This part joins the elbow spindle of our windscreen lifter to the outer arm below it.

Measure from the spindle's axis and the underside of the brake disc, where your part bears. The spindle's 79.8 mm spigot stands 4 mm below that face. Above the disc, the spindle has six M10 threads on a 120 mm circle, one of them in line with the arm. A 28 mm hose bundle comes down the middle.

The arm is a tube 60 mm wide and 120 mm high. It starts 45 mm behind the axis and runs 0.9 m outward, so the finished arm will not fit our mill. Its top wall has a 36 mm hole on the axis for the bundle. 60 mm out, a 20 mm hole through its top and bottom walls lets in the spindle's screw that lies there. A stop buffer stands on the disc, 100 mm out along the arm; its M12 screw reaches 15 mm below the disc.

The arm bends the joint with 1.1 kNm, and the buffer takes 4.7 kN sideways. Forty a year.

Since the arm is too long to machine after welding, everything accurate is done on the loose plate: laser cut from S355, bored 80 mm for the spigot, drilled and tapped, and only then welded to the tube.

The plate is 20 mm thick, so the buffer's M12 screw gets its full 15 mm of thread. Six 11 mm holes take the spindle's screws. The worst one carries 1.1 kNm / (3 × 0.06 m) = 6.1 kN, modest for M10.

Round the spindle the outline is a 75 mm radius. Toward the arm it narrows to 84 mm wide at 90 mm out, then closes to a 15 mm radius round the buffer's screw and ends at 115 mm. From 27 to 90 mm out, that leaves a ledge of at least 12 mm on each side of the 60 mm tube for the fillet welds; beside the screw only 3 mm is left. The buffer's push reaches the welds through the 10 mm of plate between.

The 80 mm bore is wider than the tube, so within 27 mm of the axis there is no ledge, and the side welds stop. The 63 mm beyond it on each side hold the arm up: 1.1 kNm / 0.103 m, from the tube's heel to their middle, is 10.7 kN, or 28 MPa in a 3 mm throat, which is little for S355.

CAD program (build123d, mm):

```python
"""Arm flange. z = 0 is its lower face, on the tube; the brake disc bears at z = 20. x runs outward along the arm."""

from math import acos, atan2, cos, hypot, pi, radians, sin
from types import SimpleNamespace as Sizes
from build123d import *

CLEAR = {4: 4.5, 5: 5.5, 6: 6.6, 8: 9, 10: 11, 12: 13.5, 16: 17.5, 20: 22}
LEAD_IN = 0.5  # chamfer on bores and shaft ends
MAIN = Sizes(d=80, D=125, T=29, C=22, bore=40, flange=160, flange_t=25, pcd=128, screw=16, pilot=80, seal=100, seal_w=12, outside=150,
             length=210, lip=6, collar=210, collar_t=20, collar_pcd=184, collar_screw=12, collar_n=8, pitch=2, nut=105, nut_w=15,
             disc=190, swing=330, stop=(25, 30, 44), buffer=(40, 15, 31), buffer_screw=16, deck_t=20, tab=(10, 3.5, 1.75), grease=158)
SMALL = Sizes(d=50, D=80, T=20, C=15.5, bore=34, flange=150, flange_t=15, pcd=120, screw=10, pilot=80, seal=60, seal_w=8, outside=100,
              length=130, lip=5, collar=150, collar_t=15, collar_pcd=128, collar_screw=10, collar_n=6, pitch=1.5, nut=70, nut_w=11,
              disc=150, swing=300, stop=(20, 70, 29), buffer=(30, 17, 29), buffer_screw=12, deck_t=15, tab=(6, 2.5, 1.25), grease=85)
SWIVEL_GAP = 2
FLANGE_SCREWS = 6
PEG_WALL = 9
for s in (MAIN, SMALL):
    s.mouth = s.flange_t + SWIVEL_GAP  # where the housing begins
    s.deck = s.mouth + s.collar_t  # where its collar bears on the deck
    s.first = s.mouth + s.seal_w + 2  # the back faces of the two cones
    s.last = s.mouth + s.length - s.seal_w - 2
    s.nut_at = s.mouth + s.length + 2
    s.end = s.nut_at + s.tab[2] + s.nut_w + 3
    s.relief = (s.first + s.T + 2, s.last - s.T - 2)  # of the shank, between the cones
    s.peg = (s.stop[1] + s.buffer[0]) / 2 / sin(radians(180 - s.swing / 2))  # the radius at which the buffer meets the stop
    s.peg_eye = s.buffer_screw / 2 + PEG_WALL
    s.stop_x = s.peg * cos(radians(180 - s.swing / 2))
OUTER_TUBE = (120, 60, 4, 8)
ARM_FLANGE_T = 20
X, Y, Z = Vector(1, 0, 0), Vector(0, 1, 0), Vector(0, 0, 1)
LOW = (Align.CENTER, Align.CENTER, Align.MIN)


def facing(point, way, across=None):
    """A place whose z points along way."""
    way = Vector(way)
    return Location(Plane(origin=Vector(point), z_dir=way, x_dir=across or (Y if abs(way.X) > 0.9 else X)))


def polar(r, angle):
    return (r * cos(radians(angle)), r * sin(radians(angle)))


def circle_of(d, count, start=0):
    return [polar(d / 2, start + 360 * k / count) for k in range(count)]


for s in (MAIN, SMALL):
    s.collar_holes = circle_of(s.collar_pcd, s.collar_n, 180 / s.collar_n)
    s.flange_holes = circle_of(s.pcd, FLANGE_SCREWS)


def belt(*circles):
    """The outline that a belt makes round circles (x, y, r), listed anticlockwise; r = 0 is a corner."""
    pairs = list(zip(circles, circles[1:] + circles[:1]))
    normals = [atan2(b[1] - a[1], b[0] - a[0]) - acos((a[2] - b[2]) / hypot(b[0] - a[0], b[1] - a[1])) for a, b in pairs]
    rim = lambda c, t: Vector(c[0] + c[2] * cos(t), c[1] + c[2] * sin(t))
    edges = []
    for k, (a, b) in enumerate(pairs):
        wrap = (normals[k] - normals[k - 1]) % (2 * pi)
        if a[2]:
            edges.append(Edge.make_three_point_arc(*(rim(a, normals[k - 1] + wrap * f) for f in (0, 0.5, 1))))
        edges.append(Edge.make_line(rim(a, normals[k]), rim(b, normals[k])))
    return Face(Wire(edges))


def holes(d, places):
    with Locations(*places):
        Hole(d / 2)


def reamed(d, places, top, low=0):
    """Through holes along z with a lead-in at both mouths."""
    holes(d, places)
    for z, way in ((top, -Z), (low, Z)):
        with Locations(*[facing((x, y, z), way) for x, y in places]):
            Cone(d / 2 + LEAD_IN, d / 2, LEAD_IN, align=LOW, mode=Mode.SUBTRACT)


side = OUTER_TUBE[1] / 2
with BuildPart() as part:
    with BuildSketch():
        add(belt((0, 0, SMALL.flange / 2), (SMALL.peg - 12, -side, 12), (SMALL.peg, 0, SMALL.peg_eye), (SMALL.peg - 12, side, 12)))
    extrude(amount=ARM_FLANGE_T)
    reamed(SMALL.pilot, [(0, 0)], ARM_FLANGE_T)
    holes(CLEAR[SMALL.screw], SMALL.flange_holes)
    holes(SMALL.buffer_screw, [(SMALL.peg, 0)])

result = part.part
```
